Two steel gear pins, 3.00 mm in diameter, have their free ends steadied in the glass-filled nylon cover of a servo, each through one of these parts. The cover offers a 4.4 mm hole, 2.0 deep, with a 3.2 mm relief going 0.5 deeper for the pin's end, and the part's inner face must stand 0.3 proud of it as a thrust face for a turning steel gear; the pin enters from that side by hand as the cover goes on, and reaches 2.5 past the face. At stall the more heavily loaded pin presses sideways with about 245 N, in grease, and 40,000 parts are needed a year.

A pin straight in the nylon would press on it with 245 N / (3 x 2.0 mm) = 41 MPa, and the gear would rub on glass-filled plastic. A brass sleeve spreads the load to 245 / (4.4 x 2.0) = 28 MPa and gives the gear a clean face to run on.

It is turned from C360 bar, which cuts fast and reams well. The outside is 4.44 in the 4.4 hole and knurled, so it bites into the nylon. The bore is 3.005: the pin slides in by hand, yet has almost no room to tilt.

The length is 2.3, the hole's depth plus the 0.3 that stands out. A 0.2 chamfer outside leads the sleeve into the cover, and another in the bore, at the thrust face, catches the pin.

CAD program (build123d, mm):

```python
"""Cover bush."""

from build123d import *

PRESS = 0.04
RING_PLAY = 0.005
BORE_LEAD_IN = 0.2
PIN_D = 3
BUSH_D = 4.4
BUSH_L = 2.3
COVER_BUSH_BORE = PIN_D + RING_PLAY


def half_section(points):
    """A section through the z axis, from (radius, z) points, to revolve."""
    with BuildSketch(Plane.XZ) as section:
        with BuildLine():
            Polyline(points, close=True)
        make_face()
    return section.sketch


bore_d = COVER_BUSH_BORE

# Its lead-in is at z = 0 and its thrust face on top
# The knurl's crests stand 0.2 over this diameter and cut into the nylon
r, bore = (BUSH_D + PRESS) / 2, bore_d / 2
with BuildPart() as sleeve:
    revolve(half_section([(bore, 0), (r - 0.2, 0), (r, 0.2), (r, BUSH_L), (bore + BORE_LEAD_IN, BUSH_L), (bore, BUSH_L - BORE_LEAD_IN)]), Axis.Z)

result = sleeve.part
```
